Two pivots join a folding handle to the plastic basket of a pool cleaner, 40,000 pieces a year, and they should go in by hand from outside. Measure inward from the outer face of the handle's web. The web is 3 thick with a 9.5 mm eye, sunk in a recess of 12.6 diameter and 2.8 depth. After a gap of 0.6 comes the basket's wall, from 3.6 to 6.5, with an 8.1 mm hole; behind it is open space. The handle swings through 90° at each emptying, and each pivot carries 20 N across its axis, in chlorinated water with grit.

Pushing it in from outside, without tools or loose parts, suggests a split pin that snaps behind the basket's wall. It is moulded in acetal, which is springy enough for the snap and slides well against the handle.

The stepped shape follows the two holes. A journal of 9.2 diameter and 3.8 length fills the handle's eye, and an 8 mm shank enters the wall. The 12 mm head, 1.6 thick, disappears in the recess.

A slot 3.4 wide splits the pin almost up to its head. The two legs close as their barbs, 0.5 mm high, pass the hole, and open again behind the wall with about 0.4 mm to spare. What remains of the shank is 24 mm², so 20 N shears it with less than 1 MPa.

The mould parts along the pin's axis, and the gate sits on the head.

CAD program (CadQuery, mm):

```python
"""Handle pin. A split pin that snaps through the handle into the basket's wall. x runs inward from 0 under its head,
which stays 0.2 outside the web's outer face when the journal meets the wall."""

import cadquery as cq

BASKET_W = 224


def turned(*points):
    """An outline in (r, x), revolved about x."""
    return (
        cq.Workplane("XY")
        .polyline([(x, radius) for radius, x in points])
        .close()
        .revolve(360, (0, 0, 0), (1, 0, 0))
    )


BASKET_T = 2
EAR_Y = BASKET_W / 2 + 1.2
HANDLE_PIN_D = 8
HANDLE_LIP = 2.8
HANDLE_WEB = 3
HANDLE_Y = EAR_Y + 0.6 + HANDLE_WEB + HANDLE_LIP
HANDLE_EYE_D = 9.5
PIN_GRIP = HANDLE_Y - HANDLE_LIP - (BASKET_W / 2 - BASKET_T) + 0.3

r, end, journal = HANDLE_PIN_D / 2, PIN_GRIP + 2.6, (HANDLE_EYE_D - 0.3) / 2

pin = turned((0, -1.6), (r + 2, -1.6), (r + 2, 0), (journal, 0), (journal, HANDLE_WEB + 0.8),
             (r, HANDLE_WEB + 0.8), (r, end - 0.8), (r - 0.6, end), (0, end))

barbs = turned((0, PIN_GRIP), (r + 0.5, PIN_GRIP), (r + 0.5, PIN_GRIP + 0.4),
               (r - 0.3, end - 0.6), (0, end - 0.6))
barbs = barbs.intersect(cq.Workplane("XY").box(end, 2 * HANDLE_PIN_D, 4, centered=(False, True, True)))

slot = (
    cq.Workplane("XY")
    .center(end, 0)
    .slot2D(2 * (end - 0.4), 3.4)
    .extrude(r + 1, both=True)
)

result = pin.union(barbs).cut(slot)
```
